This part spaces and holds the needles between a shaft sleeve and a loose gearbox gear. Heights are from its lower end face, angles from a reference line through the axis.

- Needles: 2.5 mm across (0/−0.002), 11.8 mm long, two rows of 19 on a 29.36 mm pitch circle. Row centres are at 7.4 and 22.8 mm. Both rows start at 22.5° and step by 17.5°, leaving a 45° gap about 0°.
- Around it: the gear's ground bore, 31.86 mm. Inside it: the raceway, 26.86 mm. Flat faces 33.25 mm apart limit it endwise.
- Needles go in from outside and must then drop out neither way, even with the sleeve removed.
- It turns at up to 3,660 rpm against the gear and carries no radial load.
- Under a locked, vibrating gear it should creep round, so that the needles don't mark the raceways.
- Gear oil at a lasting 120 °C.
- Yearly need: 300,000. Where the maker moulds a part, it normally holds ±0.1 mm.

Needles must snap in and stay, so the cage needs springy bars: PA6-GF30, injection moulded with radial slides. Its 120 °C life needs testing.

Pockets are 2.6 × 12.0 mm. Lips narrow them to 2.3 mm inside, and two 1 mm long noses to 2.4 mm outside. That mouth needs ±0.02 mm, since at +0.1 the needle falls out. The noses are short so that they slip endwise off their steel.

The outside, 31.56 mm, runs 0.15 mm from the gear's bore; the 27.36 mm bore has 0.25 mm a side to the raceway, so the gear guides the cage.

A slit in the 45° gap lets the cage breathe and, we expect, creep. At its nominal 1.5 mm it shuts before the cage grips the raceway (π × 0.5 = 1.57 mm). Two tabs lap a tongue by 1.2 mm, and 0.26 mm remains when the cage opens onto the gear.

The bore drafts 0.75° toward both ends. The gate hides in a 0.4 mm notch nearly opposite the slit.

The part in FreeCAD (millimetres):

```python
"""Cage. The slit lies on +x."""

import FreeCAD as App
import Part
from FreeCAD import Vector
from math import radians, sqrt, tan

ENVELOPE = 31.86  # over the needles: runs in the gear's G6 bore
NEEDLE_D = 2.5  # lapped, and relieved by a few microns toward the ends
NEEDLE_L = 11.8
FITTED_RACE_D = ENVELOPE - 2 * NEEDLE_D  # on the shaft
GUIDE_PLAY = 0.15  # a side
FLOAT = GUIDE_PLAY + 0.1  # a side: in its bore, and of each needle inward and outward
CAGE_D = ENVELOPE - 2 * GUIDE_PLAY  # moulded at its running size, not sprung open
CAGE_BORE = FITTED_RACE_D + 2 * FLOAT  # at mid-width, where it is narrowest
CAGE_W = 30.2
CAGE_EDGE = 0.2
DRAFT = 0.75  # in the bore, toward both ends
RIM = 1.4
POCKETS = 19  # in a row
POCKET_STEP = 17.5
POCKET_L = NEEDLE_L + 0.2
POCKET_W = NEEDLE_D + 0.1  # open at this width outside, except at the noses
INNER_MOUTH = NEEDLE_D - 0.2  # between full-length lips, which keep the needle level and out of the bore
LIP_RAMP = 30
OUTER_MOUTH = NEEDLE_D - 0.1  # between two noses, which the needle snaps past
NOSE_L = 1.0  # short, so that they slip endwise off the steel that forms them and the bars can bow
NOSE_RAMP, NOSE_LAND = 20, 0.1
CORNER = 0.3  # in the pockets and the slit
RELIEF_R = 2.0  # shallow relief along each bar, which sinks the mould's seam
RELIEF_DEPTH = 0.1
GATE_W, GATE_DEPTH, GATE_SLOPE = 2.2, 0.4, 60  # a notch sinks the gate under the thrust face
SLIT = 1.5  # it shuts just before the cage would grip the raceway
TAB_LAP = 1.2  # the tabs still lap the tongue when spin has opened the cage onto the gear's bore
TAB_W = 3.6
TAB_TAPER = 0.8
TAB_PLAY = 0.5  # between each tab and the tongue
PITCH_R = (FITTED_RACE_D + NEEDLE_D) / 2
ROWS = (RIM + POCKET_L / 2, CAGE_W - RIM - POCKET_L / 2)
FIRST_POCKET = 180 - POCKET_STEP * (POCKETS - 1) / 2  # from the slit
POCKET_ANGLES = [FIRST_POCKET + i * POCKET_STEP for i in range(POCKETS)]
BAR_ANGLES = [angle + POCKET_STEP / 2 for angle in POCKET_ANGLES[:-1]]
GATE_ANGLE = BAR_ANGLES[POCKETS // 2]  # opposite the slit, so that both flows end there

ORIGIN, AXIS = Vector(0, 0, 0), Vector(0, 0, 1)


def cage_bore():
    """The room inside the cage, which widens toward both ends."""
    middle_r = CAGE_BORE / 2
    end_r = middle_r + CAGE_W / 2 * tan(radians(DRAFT))
    lower = Part.makeCone(end_r, middle_r, CAGE_W / 2)
    upper = Part.makeCone(middle_r, end_r, CAGE_W / 2, Vector(0, 0, CAGE_W / 2))
    return lower.fuse(upper)


def reach(mouth):
    """How far from the pitch circle a mouth lies that stops the needle at the end of its float."""
    return FLOAT + sqrt(NEEDLE_D**2 - mouth**2) / 2


def pocket_section(x, width):
    """The rounded outline of a pocket, square to the x axis."""
    y, z = width / 2, POCKET_L / 2
    flat_y, flat_z = y - CORNER, z - CORNER
    mid_y, mid_z = flat_y + CORNER * sqrt(0.5), flat_z + CORNER * sqrt(0.5)
    arcs = [
        Part.Arc(Vector(x, y, flat_z), Vector(x, mid_y, mid_z), Vector(x, flat_y, z)),
        Part.Arc(Vector(x, -flat_y, z), Vector(x, -mid_y, mid_z), Vector(x, -y, flat_z)),
        Part.Arc(Vector(x, -y, -flat_z), Vector(x, -mid_y, -mid_z), Vector(x, -flat_y, -z)),
        Part.Arc(Vector(x, flat_y, -z), Vector(x, mid_y, -mid_z), Vector(x, y, -flat_z)),
    ]
    edges = []
    for arc, following in zip(arcs, arcs[1:] + arcs[:1]):
        edges.append(arc.toShape())
        edges.append(Part.LineSegment(arc.EndPoint, following.StartPoint).toShape())
    return Part.Wire(edges)


def cage_pocket():
    """The room for one needle, on +x: its walls close in toward the bore, and carry a pair of noses outside."""
    lip, nose = (POCKET_W - INNER_MOUTH) / 2, (POCKET_W - OUTER_MOUTH) / 2
    lip_run, nose_run = lip / tan(radians(LIP_RAMP)), nose / tan(radians(NOSE_RAMP))
    lip_at, nose_at = -reach(INNER_MOUTH), reach(OUTER_MOUTH)
    sections = [
        pocket_section(PITCH_R + x, width)
        for x, width in ((-NEEDLE_D, INNER_MOUTH), (lip_at, INNER_MOUTH),
                         (lip_at + lip_run, POCKET_W), (NEEDLE_D, POCKET_W))
    ]
    room = Part.makeLoft(sections, True, True)
    outline = [
        Vector(PITCH_R + nose_at + x, y, -NOSE_L / 2)
        for x, y in (
            (-nose_run, -POCKET_W / 2),
            (NOSE_LAND + nose_run, -POCKET_W / 2),
            (NOSE_LAND, -OUTER_MOUTH / 2),
            (0, -OUTER_MOUTH / 2),
        )
    ]
    one_nose = Part.Face(Part.makePolygon(outline + outline[:1])).extrude(Vector(0, 0, NOSE_L))
    other_nose = one_nose.mirror(ORIGIN, Vector(0, 1, 0))
    return room.cut([one_nose, other_nose]).removeSplitter()


bore, pocket = cage_bore(), cage_pocket()
cage = Part.makeCylinder(CAGE_D / 2, CAGE_W)
rims = [edge for edge in cage.Edges if isinstance(edge.Curve, Part.Circle)]
cage = cage.makeFillet(CAGE_EDGE, rims).cut(bore)

# Two rows of pockets, in line
pockets = [
    pocket.translated(Vector(0, 0, z)).rotated(ORIGIN, AXIS, angle)
    for z in ROWS
    for angle in POCKET_ANGLES
]
cage = cage.cut(pockets)

# Reliefs, from rim to rim
relief = Part.makeCylinder(RELIEF_R, CAGE_W - 2 * RIM, Vector(CAGE_D / 2 - RELIEF_DEPTH + RELIEF_R, 0, RIM))
reliefs = [relief.rotated(ORIGIN, AXIS, angle) for angle in BAR_ANGLES]
cage = cage.cut(reliefs)

# Notch for the gate, across the lower end face
gate_top = GATE_W - 2 * GATE_DEPTH / tan(radians(GATE_SLOPE))
gate_outline = Part.makePolygon([
    Vector(0, -GATE_W / 2, 0),
    Vector(0, GATE_W / 2, 0),
    Vector(0, gate_top / 2, GATE_DEPTH),
    Vector(0, -gate_top / 2, GATE_DEPTH),
    Vector(0, -GATE_W / 2, 0),
])
gate = Part.Face(gate_outline).extrude(Vector(CAGE_D, 0, 0)).rotated(ORIGIN, AXIS, GATE_ANGLE)
cage = cage.cut(gate)

# Stepped slit: a tongue on one end, between two tapered tabs on the other
half = CAGE_W / 2
tab, tongue = half - TAB_W, half - TAB_W - TAB_PLAY
tip, root = TAB_LAP / 2, TAB_LAP / 2 + SLIT
bend = CORNER * (1 - sqrt(0.5))
slit_outline = Part.Wire([
    Part.makePolygon([
        Vector(0, -root + CORNER, tongue),
        Vector(0, tip, tongue),
        Vector(0, tip, 0),
        Vector(0, root, 0),
        Vector(0, root, tab - CORNER),
    ]),
    Part.Arc(
        Vector(0, root, tab - CORNER),
        Vector(0, root - bend, tab - bend),
        Vector(0, root - CORNER, tab),
    ).toShape(),  # the root of the tab
    Part.makePolygon([
        Vector(0, root - CORNER, tab),
        Vector(0, -tip, tab),
        Vector(0, -tip, half - TAB_TAPER),
        Vector(0, root, half),
        Vector(0, -root, half),
        Vector(0, -root, tongue + CORNER),
    ]),
    Part.Arc(
        Vector(0, -root, tongue + CORNER),
        Vector(0, -root + bend, tongue + bend),
        Vector(0, -root + CORNER, tongue),
    ).toShape(),  # the root of the tongue
])
upper_slit = Part.Face(slit_outline).extrude(Vector(CAGE_D, 0, 0))
slit = upper_slit.fuse(upper_slit.mirror(ORIGIN, AXIS)).removeSplitter()
cage = cage.cut(slit.translated(Vector(0, 0, half)))

result = cage
Part.show(result)
```
